Six of these fasten a winch drum's ring gear to its sheet flange for good, so 120,000 are used a year. The stack is 12 mm thick: 9 mm of hardened gear and 3 mm of softer flange, with 4.2 mm holes on a 50 mm radius. A gear wheel passes 2.5 mm above the ring's face, and the parts can float toward each other by up to 0.7 mm. Behind the flange there is 4 mm before the rope's space begins. The drum torque is 177 Nm, and the 3 kN tooth force also pushes the ring sideways. The joint lives outdoors.

The worst rivet carries its share of the torque, 177 / 0.05 / 6 = 590 N, plus a sixth of the tooth force, 500 N. On a 4 mm shank that is 1090 / 12.6 = 87 MPa in shear. Soft C10C steel takes this, and it can be cold headed and then set without cracking. Zinc protects it.

The made head goes on the gear side, where room is short. It is flat, 7.5 mm across and only 1.2 mm high, so 0.6 mm remains under the passing wheel even when all the float is used up. The tail is set against the flange as a head 6.5 mm across and 1.6 mm high, inside the 4 mm available. Both heads have rounded edges. The 4 mm shank enters the 4.2 mm holes freely and swells as it is set.

The model, in OpenSCAD:

```openscad
// Gear rivet. As set; with a shank length, the blank.

$fn = 96;

PLATES = 3;
PLATE_T = 3;
RIVET_D = 4;
RIVET_HEAD = [7.5, 1.2];
RIVET_SET = [6.5, 1.6];
FLANGE_T = 3;
shank = undef;

grip = PLATES * PLATE_T + FLANGE_T;
eps = 0.01;

// Disc on z = 0, its top edge rounded by half the thickness.
module head(size) {
    r = size[1] / 2;
    rotate_extrude()
        hull() {
            square([size[0] / 2, r]);
            square([size[0] / 2 - r, size[1]]);
            translate([size[0] / 2 - r, r])
                circle(r);
        }
}

module rivet() {
    // The shank runs eps into each head.
    depth = shank ? shank : grip + eps;

    head(RIVET_HEAD);
    translate([0, 0, -depth])
        cylinder(h = depth + eps, d = RIVET_D);
    if (!shank)
        translate([0, 0, -grip])
            mirror([0, 0, 1])
                head(RIVET_SET);
}

rivet();
```
